Pairs of pins on an upright plate carry the ends of a slowly turning roller, and 120 pins are needed a year. Outward from the plate's face, each pin holds a spacer 8 mm long and two ball bearings of 10 x 30 x 9 mm with a 0.5 mm ring between them; behind the face it enters a seat 10 mm in diameter and 6 mm deep, with a 4.5 mm hole on through the last 4 mm of plate. A 30 kg roller puts 152 N across the pin, at worst all on the outer bearing, 22 mm from the face, and only the bearings' inner rings, 16.4 mm over their outside, may be clamped.

The bearings must be clamped without play, so the pin has a head at its outer end and is drawn in from behind the plate by an M4 screw. The shank is 32 mm long: 26.5 mm for the stack and 5.5 mm in the seat. That stops 0.5 mm short of the seat's floor, so the screw's pull goes into the stack. The head is 14 mm across and touches the inner ring alone.

At the plate's face the moment is 152 N x 22 mm = 3.3 N m. With the M4 thread taken out of the 10 mm section, the bending stress is 35 MPa, which stainless steel 303 bears easily.

It is turned from bar. Shank and shoulder are cut in one chucking, so the head clamps the rings squarely. The shank is 9.98 mm, an easy fit in bearings and seat.

CAD program (OpenSCAD, mm):

```openscad
// Bearing pin, from its threaded inner end, with z toward the head; the plate's face lies at z = 5.5.

$fn = 96;
eps = 0.01;

DRILL_POINT = 118;
UPRIGHT_T = 10;
PIN_SEAT = 6;
PIN_PLAY = 0.02;
PIN_HEAD = [14, 3];  // diameter, height
BEARING_BORE = 10;
BEARING_W = 9;
SHIM_T = 0.5;
SPACER_L = 8;
BEARING_YS = [for (k = [0, 1]) UPRIGHT_T + SPACER_L + k * (BEARING_W + SHIM_T)];
PIN_END = BEARING_YS[1] + BEARING_W;
PIN_L = PIN_END - UPRIGHT_T + PIN_SEAT - 0.5;

PIN_R = (BEARING_BORE - PIN_PLAY) / 2;  // f7
PIN_OUTLINE = [
    [0, 0],
    [PIN_R - 0.5, 0],
    [PIN_R, 0.5],
    [PIN_R, PIN_L],
    [PIN_HEAD[0] / 2, PIN_L],
    [PIN_HEAD[0] / 2, PIN_L + PIN_HEAD[1] - 0.5],
    [PIN_HEAD[0] / 2 - 0.5, PIN_L + PIN_HEAD[1]],
    [0, PIN_L + PIN_HEAD[1]]
];

// M4 thread
TAP = 4;
PITCH = 0.7;
CORE = TAP - PITCH;
THREAD = 10;

// A blind tapped hole that goes up from z = 0.
module tapped(size, core, thread, depth) {
    translate([0, 0, -eps])
        cylinder(d = size, h = thread + eps);

    // core hole with its drill point
    rotate_extrude()
        polygon([
            [0, -eps],
            [core / 2, -eps],
            [core / 2, depth],
            [0, depth + core / 2 / tan(DRILL_POINT / 2)]
        ]);
}

difference() {
    rotate_extrude()
        polygon(PIN_OUTLINE);
    tapped(TAP, CORE, THREAD, THREAD + 3 * PITCH);
}
```
